This block carries heat between Peltier modules and 96 sample tubes. Datum: centre of its underside, mm.

Tubes stand 8 × 12 at 9 mm pitch. Each is 6 across at the shoulder, then a 17° cone 11 long, and must seat on the cone, not on its tip. A lid presses the plate down with 70 N.

Underneath lie four modules, 34 × 53, at (±18, ±27). An M4 screw comes up through the middle of each at 1.5 kN. Three probes, 1.4 × 12, measure from below at x = -9, 0 and 9.

A silicone seal with a bore of 72 × 108 and a foot of 80 × 120 is pressed down round the block. The surrounding pan's rim is at z = 12.5. The next block is 90 away in x.

Heat capacity decides the ramp: stay under 180 J/°C. Range 0 to 100 °C, wiped with ethanol. 6,000 a year.

Low heat capacity and good conduction point to aluminium. The block is milled from 6061-T6 plate, its wells are polished so tubes release, and it is anodised against wiping.

The wells are 17° cones, 5.6 mm at the mouth and 10 mm deep. A 6 mm tube stops 1.3 mm high, so its tip hangs 0.3 mm clear of the bottom. The top is flush with the pan's rim at 12.5 mm, and a 3 mm flange of 80 × 120 mm carries the seal's foot.

Slits 2 mm wide and 9 mm deep run between the wells and remove about 56 g. What remains is 182 g, or 164 J/°C. The slits that cross the clamp screws are only 1.5 mm deep, because the threaded holes reach 9.1 mm up from below.

The probes lie in grooves 1.7 mm deep that run between the rows of wells.

The model, in CadQuery:

```python
"""Well block."""

import cadquery as cq

PITCH = 9
ROWS = (8, 12)
WELL_D, WELL_H, WELL_CONE = 5.6, 10, 17  # takes 0.2 ml tubes, and full-height PCR plates with a half skirt or none
BLOCK, BLOCK_H, SLIT, SLIT_H, SCORE_H = (72, 108), 12.5, 2, 9, 1.5
FLANGE = (80, 120)
FLANGE_T = 3
CLAMP = (2 * PITCH, 3 * PITCH)
CLAMP_THREAD = 7
CLAMPS = [(i * CLAMP[0], j * CLAMP[1]) for i in (-1, 1) for j in (-1, 1)]
SENSOR_D = 1.5
SENSOR_H = 1.7
SENSORS = [(-PITCH, -CLAMP[1]), (PITCH, CLAMP[1]), (0, 0)]  # a thermistor over each string of Peltier modules, and the limit sensor between them


def pitch_of(d):
    return {3: 0.5, 4: 0.7, 5: 0.8}[d]


def tapped(body, d, depth, spots):
    """Blind threads from the bottom, drilled three pitches deeper."""
    return (
        body.copyWorkplane(cq.Workplane("XY"))
        .pushPoints(spots)
        .circle(d / 2)
        .cutBlind(depth)
        .pushPoints(spots)
        .circle((d - pitch_of(d)) / 2)
        .cutBlind(depth + 3 * pitch_of(d))
    )


def grid(columns, rows):
    return [((i - (columns - 1) / 2) * PITCH, (j - (rows - 1) / 2) * PITCH) for i in range(columns) for j in range(rows)]


WELLS = grid(*ROWS)
SLITS = [[(v, SCORE_H if abs(v) == CLAMP[k] else SLIT_H) for v, _ in grid(ROWS[k] - 1, 1)] for k in (0, 1)]  # place and depth along x and y; shallow over the screws

block = (
    cq.Workplane("XY", origin=(0, 0, FLANGE_T))
    .rect(*BLOCK)
    .extrude(BLOCK_H - FLANGE_T)
    .edges("|Z")
    .fillet(3)
)
body = cq.Workplane("XY").rect(*FLANGE).extrude(FLANGE_T).union(block)

body = body.copyWorkplane(cq.Workplane("XY", origin=(0, 0, BLOCK_H)))
for x, deep in SLITS[0]:
    body = body.pushPoints([(x, 0)]).rect(SLIT, FLANGE[1]).cutBlind(-deep)
for y, deep in SLITS[1]:
    body = body.pushPoints([(0, y)]).rect(FLANGE[0], SLIT).cutBlind(-deep)
body = body.pushPoints(WELLS).circle(WELL_D / 2).cutBlind(-WELL_H, taper=WELL_CONE / 2)

body = tapped(body, 4, CLAMP_THREAD, CLAMPS)

# grooves for the sensors
grooves = (
    cq.Workplane("XZ")
    .pushPoints([(x, 0) for x, y in SENSORS])
    .slot2D(2 * SENSOR_H, SENSOR_D, 90)
    .extrude(FLANGE[1] / 2, both=True)
)

result = body.cut(grooves)
```
